A robot arm stands on a welded steel pedestal, and two webs tie its two main walls together. The walls are upright plates whose inner faces lie 121 mm either side of the arm's axis; they extend at least 220 mm to each side along their length. The webs stand on a floor plate at 20 mm and reach a top plate at 645 mm above the floor. Cables hang inside the pedestal from a 230 mm square opening in the top plate, centred on the axis, and must not rub. When the arm starts or stops it twists the pedestal with up to 2.45 kN m. At 60 machines a year, 120 webs are needed.

Two walls alone would rack under the arm's twist. Placed between them, the webs close a square box, which is what makes the pedestal stiff.

Each web is a plain rectangle of 10 mm S235, 242 by 625 mm, cut by laser and welded on all four edges. Its inner face stands 121 mm from the axis, 6 mm outside the cable opening, so cables that hang straight down don't touch it.

The box's mean side is 252 mm. The twist gives 2.45 × 10⁶ / (2 × 252² × 10) = 1.9 MPa of shear, so stress is no concern. Over 625 mm the box turns about 0.00012 rad, or 0.2 mm at an arm's reach of 1.75 m. I cut no hole in the web, since that would give some of this stiffness away.

CAD program (build123d, mm):

```python
"""Pedestal web, drawn lying flat: x runs from wall to wall with 0 at the arm's axis, y up from the top of the floor plate, and z outward from the web's inner face."""

from build123d import *

BED = 2
FLOOR_T = 20
DECK_T = 25
PEDESTAL_H = 672
COLUMN = 131
COLUMN_T = 10
COLUMN_H = PEDESTAL_H - BED - FLOOR_T - DECK_T


def shape(points, radius=0):
    """A polygon, with round corners if asked."""
    face = Face(Wire.make_polygon(points))
    face = face if face.normal_at().Z > 0 else Face(Wire.make_polygon(points[::-1]))
    return face.fillet_2d(radius, face.vertices()) if radius else face


def oblong(w, h, radius=0, at=(0, 0)):
    return shape([(at[0] + i * w / 2, at[1] + j * h / 2) for i, j in ((-1, -1), (1, -1), (1, 1), (-1, 1))], radius)


def pad(face, z0, z1, plane=Plane.XY, mode=Mode.ADD):
    """Extrudes a sketch between two levels of a plane."""
    extrude(plane.offset(z0) * face, z1 - z0, dir=plane.z_dir, mode=mode)


with BuildPart() as web:
    pad(oblong(2 * (COLUMN - COLUMN_T), COLUMN_H, at=(0, COLUMN_H / 2)), 0, COLUMN_T)

result = web.part
```
